Closes the lower end of a gripper's air cylinder, and stops its piston. The robot's plate lies directly against the gripper's mounting face, so nothing may stand out of it.

Datum: 0.1 mm inside the mounting face, z toward the piston; millimetres.
- Recess in the body: 47 across with three lobes 9 across on a 51 circle, 120 degrees apart, blended by radius 4; floor at z 2.6.
- Beyond the floor: a bore of 41.2.
- Three M3 countersunk screws, one in each lobe.
- O-ring 42 x 1 against the recess floor.
- The piston comes to rest at z 4.9 on a pad 18 across, with up to 1114 N.
- Air enters through a 2 mm drilling in the bore's side, centred at z 4.4, and must reach the piston.
- 8 bar, pulsing at every cycle: 1216 N on the cap.
- Volume: 500 a year.

With 2.6 mm of thickness and 405 N on each screw, the lobes decide the material: 7075-T6, anodised. The spigot is turned from bar, then the outline and the O-ring groove are milled.

The plate follows the recess with 0.2 of gap all round. A spigot 41.1 across and 1 high centres it in the bore. From there a narrower anvil, 35 across, rises to 4.9 and stops the piston, and the step round it is the way for the air.

The O-ring groove is 0.78 deep and 1.6 wide. It has to cross the roots of the lobes, where the plate bends most, so its bottom corners have a radius of 0.5 from a ball mill. This remains the weakest place and needs a pulsing-pressure test. The countersinks leave 0.94 of straight hole under the screw heads.

The model, in FreeCAD:

```python
"""Piston cap. Its outer face is z = 0."""

import math

import FreeCAD as App
import Part
from FreeCAD import Vector

THIRDS = (0, 120, 240)                  # spacing of the lobes
EDGE = 0.3                              # broken edges
CORD, CORD_ROOM, CORD_GROOVE_W = 1, 0.78, 1.6  # the O-ring's cord, and its groove's depth and width
PISTON_Z = 5
ENTRY_D = 41.2
RECESS_D, RECESS, LID_PLAY, LID_T = 47, 2.7, 0.4, 2.6
LID_Z = RECESS - LID_T
SPIGOT_D, SPIGOT_H, ANVIL_D = ENTRY_D - 0.1, 1, 35  # air enters round the anvil, on which the piston stops
LOBE_D, LOBE_ROOT, LOBE_PCD, LOBE_ANGLE = 9, 4, 51, 95
LID_CLEAR_D, LID_SINK_D = 3.4, 6.72           # for ISO 10642 M3
LID_RING_D = 42
LID_GROOVE_ROOT = 0.5                         # the O-ring's groove crosses the loaded roots of the lobes


def polar(radius, angle, z=0):
    a = math.radians(angle)
    return Vector(radius * math.cos(a), radius * math.sin(a), z)


LOBES = [LOBE_ANGLE + a for a in THIRDS]


def turned(profile):
    """A solid of revolution about Z from (radius, z) corners."""
    points = [Vector(r, 0, z) for r, z in profile]
    face = Part.Face(Part.makePolygon(points + points[:1]))
    return face.revolve(Vector(0, 0, 0), Vector(0, 0, 1), 360)


def lobed(gap=0):
    """The outline of the piston cap's recess, grown by gap all round."""
    rim, lobe, root = RECESS_D / 2 + gap, LOBE_D / 2 + gap, LOBE_ROOT - gap
    pitch = LOBE_PCD / 2
    # angle from a lobe to the centres of its root fillets
    spread = math.degrees(math.acos(
        (pitch**2 + (rim + root)**2 - (lobe + root)**2) / (2 * pitch * (rim + root))))

    def root_points(angle, side):
        """Ends and middle of a root fillet, from the rim to the lobe."""
        centre = polar(rim + root, angle + side * spread)
        on_rim = polar(rim, angle + side * spread)
        lobe_centre = polar(pitch, angle)
        on_lobe = lobe_centre + (centre - lobe_centre) * (lobe / (lobe + root))
        middle = centre + ((on_rim + on_lobe) * 0.5 - centre).normalize() * root
        return on_rim, middle, on_lobe

    edges = []
    for a in LOBES:
        rim_1, middle_1, lobe_1 = root_points(a, -1)
        rim_2, middle_2, lobe_2 = root_points(a, 1)
        next_rim = polar(rim, a + 120 - spread)
        edges += [Part.Arc(rim_1, middle_1, lobe_1).toShape(),
                  Part.Arc(lobe_1, polar(pitch + lobe, a), lobe_2).toShape(),
                  Part.Arc(lobe_2, middle_2, rim_2).toShape(),
                  Part.Arc(rim_2, polar(rim, a + 60), next_rim).toShape()]
    return Part.Face(Part.Wire(edges))


LID_H = PISTON_Z - LID_Z
LID_GROOVE_R = (LID_RING_D + CORD) / 2

spigot_top = LID_T + SPIGOT_H
cap = lobed(-LID_PLAY / 2).extrude(Vector(0, 0, LID_T))
cap = cap.fuse(turned([
    (0, LID_T), (SPIGOT_D / 2, LID_T), (SPIGOT_D / 2, spigot_top - EDGE), (SPIGOT_D / 2 - EDGE, spigot_top),
    (ANVIL_D / 2, spigot_top), (ANVIL_D / 2, LID_H - EDGE), (ANVIL_D / 2 - EDGE, LID_H), (0, LID_H)])).removeSplitter()

groove_z = LID_T - CORD_ROOM
groove = Part.makeCylinder(LID_GROOVE_R + CORD_GROOVE_W / 2, CORD_ROOM, Vector(0, 0, groove_z)).cut(
    Part.makeCylinder(LID_GROOVE_R - CORD_GROOVE_W / 2, CORD_ROOM, Vector(0, 0, groove_z)))
groove = groove.makeFillet(LID_GROOVE_ROOT, [e for e in groove.Edges if abs(e.CenterOfMass.z - groove_z) < 0.01])
cap = cap.cut(groove)

screw_hole = turned([(0, 0), (LID_SINK_D / 2, 0), (LID_CLEAR_D / 2, (LID_SINK_D - LID_CLEAR_D) / 2),
                     (LID_CLEAR_D / 2, LID_T), (0, LID_T)])
for a in LOBES:
    cap = cap.cut(screw_hole.translated(polar(LOBE_PCD / 2, a)))

result = cap
Part.show(result)
```
